Opposite the driven side, the panel carrier of a desktop solar tracker needs a free bearing, and this ear provides it. It turns through 120° on a fixed nylon bush, 4.5 mm in diameter and 2.3 mm long, between a 7 mm flange and a 5.6 mm screw head. The carrier's back face lies 20.5 mm from the bush's axis; its 2 mm sheet has two slots, 2.2 x 10.2 mm, centred 10 mm to either side of the axis. The bearing takes no tilt torque, but about 5 N across the bush when a pupil holds the panel by its edge against the pan drive. It runs dry, indoors, at hand speed. Make 2,000 a year.

The bush length settles the thickness: 2 mm sheet leaves 0.3 mm of end float, so the clamped screw never pinches the ear. Plywood running dry on nylon is good enough here, since 5 N on 4.5 x 2 mm is only 0.56 MPa. The piece is laser-cut and the bore needs no second operation.

The bore is 4.7 mm: 0.2 mm of play keeps the ear free, and the 5.6 mm screw head still covers the edge all round.

The load runs from one point to two tenons, so the outline is a triangle with a rounded tip. It is 38 mm wide at the carrier and tapers to a 7 mm radius about the bush, which leaves 4.65 mm of wood round the bore. The two tenons are 10 mm wide and 2 mm deep, with chamfered corners, and are glued into the carrier.

CAD program (build123d, mm):

```python
"""Pivot ear."""

import math
from build123d import *

PLY = 2
LEAD_IN = 0.4  # on the corners of each tenon
CARRIER_BACK = 20.5
EAR_W, EAR_TENON, EAR_TENON_AT, EAR_R = 38, 10, 10, 7
BUSH_D = 4.5
PIVOT_PLAY = 0.2
HANGING = (Align.CENTER, Align.MAX)


def tenon(width):
    """A tenon through one sheet, hanging from its shoulder on the x axis."""
    with BuildSketch() as tab:
        Rectangle(width, PLY, align=HANGING)
        chamfer(tab.vertices().group_by(Axis.Y)[0], LEAD_IN)
    return tab.sketch


tab = tenon(EAR_TENON)
flank = math.atan2(EAR_W / 2, -CARRIER_BACK) - math.acos(EAR_R / math.hypot(EAR_W / 2, CARRIER_BACK))
x, y = EAR_R * math.cos(flank), EAR_R * math.sin(flank)
with BuildPart() as ear:
    with BuildSketch():
        with BuildLine():
            Polyline((x, y), (-CARRIER_BACK, EAR_W / 2), (-CARRIER_BACK, -EAR_W / 2), (x, -y))
            ThreePointArc((x, -y), (EAR_R, 0), (x, y))
        make_face()
        with Locations((-CARRIER_BACK, 0)), GridLocations(0, 2 * EAR_TENON_AT, 1, 2):
            add(tab, rotation=-90)
    extrude(amount=PLY)
    Hole((BUSH_D + PIVOT_PLAY) / 2)

result = ear.part
```
